On the end of a servo's horn, this pin holds the eye of a pull wire.

- Datum: outer face of the horn's arm. The arm is aluminium, 2.5 mm thick, with a tapped M3 hole.
- The wire is 1.4 mm thick. Its eye, 4.1 mm inside, lies on the outer face and must turn freely through about 40° at each pull.
- The wire pulls square to the pin with 31 N at most, thousands of times a month.
- The pin must not work loose. There is 6 mm of room behind the arm and 4 mm in front of it.
- It is fitted from the front with a screwdriver.
- 30 a year.

The wire's eye must be free while the pin itself is tight, which calls for a shoulder screw. The neck is 4 mm across and 1.8 mm long. It seats on the arm and leaves the wire 0.4 mm of play. A 6 mm head, 1.4 mm high with a shallow slot, keeps the eye on and stays 3.2 mm off the arm in all.

To keep it from working loose, the M3 shank is 7.3 mm long. It passes the 2.5 mm arm and leaves 4.8 mm for a lock nut with a nylon ring.

The thread relief is 2.3 mm across. The pull acts 0.9 mm outside the arm and the relief ends 0.8 mm inside it, so bending is at most 31 × 1.7 = 53 N·mm, or 44 MPa. Brass C360 carries that easily, is turned in one go from bar, and runs well under a steel wire. It is nickel plated.

The model, in CadQuery:

```python
"""Horn pin."""

import cadquery as cq

HORN_ARM = 2.5
NECK_D = 4
NECK_L = 1.8
HORN_PIN_L = HORN_ARM + 4.8
HORN_PIN_OUTSIDE = [(1.2, -HORN_PIN_L), (1.5, 0.3 - HORN_PIN_L), (1.5, 0), (NECK_D / 2, 0), (NECK_D / 2, NECK_L), (3, NECK_L), (3, NECK_L + 1.1), (2.7, NECK_L + 1.4)]
HORN_PIN_SLOT = (1.5, 0.6)
M3_RELIEF = (1.15, -0.8, 0.8)


def groove(root, start, width):
    return cq.Workplane("XY", origin=(0, 0, start)).circle(root + 10).circle(root).extrude(width)


def driver_slot(face, size):
    """A screwdriver slot along X in the end face at that height."""
    return cq.Workplane("XY", origin=(0, 0, face)).box(40, size[0], 2 * size[1])


top = HORN_PIN_OUTSIDE[-1][1]

result = (
    cq.Workplane("XZ")
    .polyline([(0, -HORN_PIN_L), *HORN_PIN_OUTSIDE, (0, top)])
    .close()
    .revolve(360, (0, 0), (0, 1))
    .cut(groove(*M3_RELIEF))
    .cut(driver_slot(top, HORN_PIN_SLOT))
)
```
